A two-finger air gripper on a take-out robot needs the piece that each finger carries to pinch a moulding's lug, 6 to 7 mm thick, 10 mm wide and up to 80 °C hot, about a million times a year. Measured from the finger's tip and the gripper's centre line, the open finger is 5 mm wide and lies 7.6 to 11.6 mm off that line, is straight for 11.6 mm back from the tip, and has M2.5 threads through it 3 and 8.7 mm back; the lug's middle sits on the line, 8.5 mm beyond the tip. Each finger closes by 2 mm and presses with up to 13 N, a sensor's foot passes 8.2 mm from the finger's mid-plane, and 640 pieces are needed a year.

With 2 mm of travel a side, I put the grip face 4.5 mm off the centre line. The open gap of 9 mm clears a 7 mm lug by 1 mm on each side, and the jaws could close to 5 mm, so they also grip a 6 mm lug. The face reaches about 16 mm past the finger's tip, so it covers the lug's full width.

A 5.1 mm channel straddles the finger and keeps the jaw straight; the screws only clamp it. A cross relief at the channel's end lets the cutter run out, so no corner radius fouls the square fingertip. At 15 mm thick, the jaw passes the sensor's foot with 0.7 mm to spare.

It is milled from 7075-T6 and hard-anodised against wear. Strength isn't the issue: 13 N at the very tip gives about 8 MPa in the 4 mm web at the front screw hole.

The part in CadQuery (millimetres):

```python
"""Jaw, standing open. Its channel straddles the finger.

x runs forward from the gripper's rear, with the finger's tip at x = 57; y is the distance from the gripper's centre line, z from the finger's mid-plane.
"""

import cadquery as cq

FINGER_IN = 7.6
FINGER_T = 4
FINGER_W = 5
FINGER_OUT = FINGER_IN + FINGER_T
JAW_SCREWS = (48.3, 54)  # M2.5
JAW_ROOT, JAW_STEP, JAW_SLOPE, JAW_TIP = 45.5, 57.1, 59, 73.5
JAW_GRIP, JAW_NOSE, JAW_CHEEK, JAW_BACK, JAW_T = 4.5, 8, 8, 15.6, 15
JAW_RELIEF, JAW_PLAY, JAW_HOLE, JAW_R, JAW_LEAD_IN = 3, 0.1, 2.7, 0.6, 0.5
JAW_OUTLINE = [
    (JAW_ROOT, JAW_CHEEK), (JAW_ROOT, JAW_BACK), (JAW_SLOPE, JAW_BACK), (JAW_TIP, JAW_NOSE),
    (JAW_TIP, JAW_GRIP), (JAW_STEP, JAW_GRIP), (JAW_STEP, JAW_CHEEK),
]

relief = cq.Workplane("XY", origin=(JAW_STEP - JAW_RELIEF, JAW_CHEEK, 0)).box(
    JAW_RELIEF, FINGER_OUT - JAW_CHEEK, JAW_T, centered=(False, False, True)
)
channel = cq.Workplane("XY", origin=(JAW_ROOT, JAW_CHEEK, 0)).box(
    JAW_STEP - JAW_ROOT, FINGER_OUT - JAW_CHEEK, FINGER_W + JAW_PLAY, centered=(False, False, True)
)
screws = (
    cq.Workplane("XZ")
    .pushPoints([(x, 0) for x in JAW_SCREWS])
    .circle(JAW_HOLE / 2)
    .extrude(-JAW_BACK)
)
mouth = cq.selectors.BoxSelector(
    (JAW_ROOT, JAW_CHEEK - 0.1, -FINGER_W), (JAW_STEP, JAW_CHEEK + 0.1, FINGER_W)
)

jaw = (
    cq.Workplane("XY")
    .polyline(JAW_OUTLINE)
    .close()
    .extrude(JAW_T / 2, both=True)
    .edges("|Z and (>Y or >X)")
    .fillet(JAW_R)
    .cut(relief)
    .cut(channel)
    .edges("|X")
    .edges(mouth)
    .chamfer(JAW_LEAD_IN)
    .cut(screws)
)

result = jaw
```
